Two small keys make a lamp brighter or dimmer, one pointing each way, so a single part must serve for both when turned round. Each works in a near-equilateral triangular opening in the head's shell. At the inner seat, from which heights count, the opening's sides lie 3.5 mm from the key's axis, and it narrows by 1° upward. The shell's outer surface is about 5 mm up. On the axis a switch plunger, 3.5 mm thick, ends at 3.5 mm; it travels 0.3 mm at 1.6 N and springs back. Nothing else guides the key, which has to stay in when the head is inverted. 40,000 a year.

A triangle shows its direction to eye and finger, so the key simply follows the opening, with its sides 3.2 mm from the axis. That leaves 0.27 mm all round, and the triangle keeps it from turning. I mould it in dark grey ABS.

It rises to 6.2 mm, about 1 mm above the shell, with a 1 mm radius round the top. At the bottom a flange, 1.2 mm wider on every side and 1.2 mm thick, is trapped under the seat. It has 0.4 mm of play there, so the shell never holds the switch down.

The key is small enough to be nearly solid. The one hollow is a 4.1 mm blind hole from below, which takes the plunger with 0.3 mm round it and ends at 3.5 mm, where the plunger pushes. The opening is the closer fit, so it, not the hole, keeps the key centred on its switch. A press near a corner tips the key until the flange's far side meets the seat, 0.4 mm up, and then pushes the plunger down. The walls beside the hole are still about 1.1 mm thick.

The model, in FreeCAD:

```python
"""Dimmer key."""

import FreeCAD as App
import Part
from FreeCAD import Vector
from math import radians, tan

BUTTON_SEAT = 36
KEY = [(-5.6, -3.2), (5.6, -3.2), (0, 6.4)]
KEY_RADIUS = 1.8
BOARD_T = 1.6
CONTROL_Z = 26.9
SWITCH_HIGH = 11
BUTTON_PLAY = 0.4


def post(d, start, end, angle=0.5):
    """A round post of diameter d at z = start, which grows by its draft toward z = end."""
    end_radius = d / 2 + abs(end - start) * tan(radians(angle))
    return Part.makeCone(
        d / 2, end_radius, abs(end - start), Vector(0, 0, start), Vector(0, 0, end - start)
    )


def outline(radius, z):
    """The rounded key outline at height z, with its corner arcs of the given radius.

    The arc centres are those of KEY_RADIUS, so another radius offsets the whole outline.
    """
    corners = [Vector(x, y, z) for x, y in KEY]
    normals = [
        (corners[(i + 1) % len(corners)] - corner).cross(Vector(0, 0, 1)).normalize()
        for i, corner in enumerate(corners)
    ]
    arcs = []
    for i, corner in enumerate(corners):
        before, after = normals[i - 1], normals[i]
        centre = corner - (before + after) * (KEY_RADIUS / (1 + before.dot(after)))
        middle = (before + after).normalize()
        arcs.append((centre + before * radius, centre + middle * radius, centre + after * radius))

    edges = []
    for i, arc in enumerate(arcs):
        edges.append(Part.Arc(*arc).toShape())
        edges.append(Part.LineSegment(arc[2], arcs[(i + 1) % len(arcs)][0]).toShape())
    return Part.Wire(edges)


PLUNGER_TOP = CONTROL_Z + BOARD_T + SWITCH_HIGH - BUTTON_SEAT  # the buttons have z = 0 on their seat

top_radius = KEY_RADIUS - (6.2 + BUTTON_PLAY) * tan(radians(1))
key = Part.makeLoft([outline(KEY_RADIUS, -BUTTON_PLAY), outline(top_radius, 6.2)], True, True)
key = key.makeFillet(1, [e for e in key.Edges if e.BoundBox.ZMin > 6.1])

flange = Part.Face(outline(KEY_RADIUS + 1.2, -BUTTON_PLAY)).extrude(Vector(0, 0, -1.2))

result = key.fuse(flange).cut(post(4.1, PLUNGER_TOP, -2, 1))
Part.show(result)
```
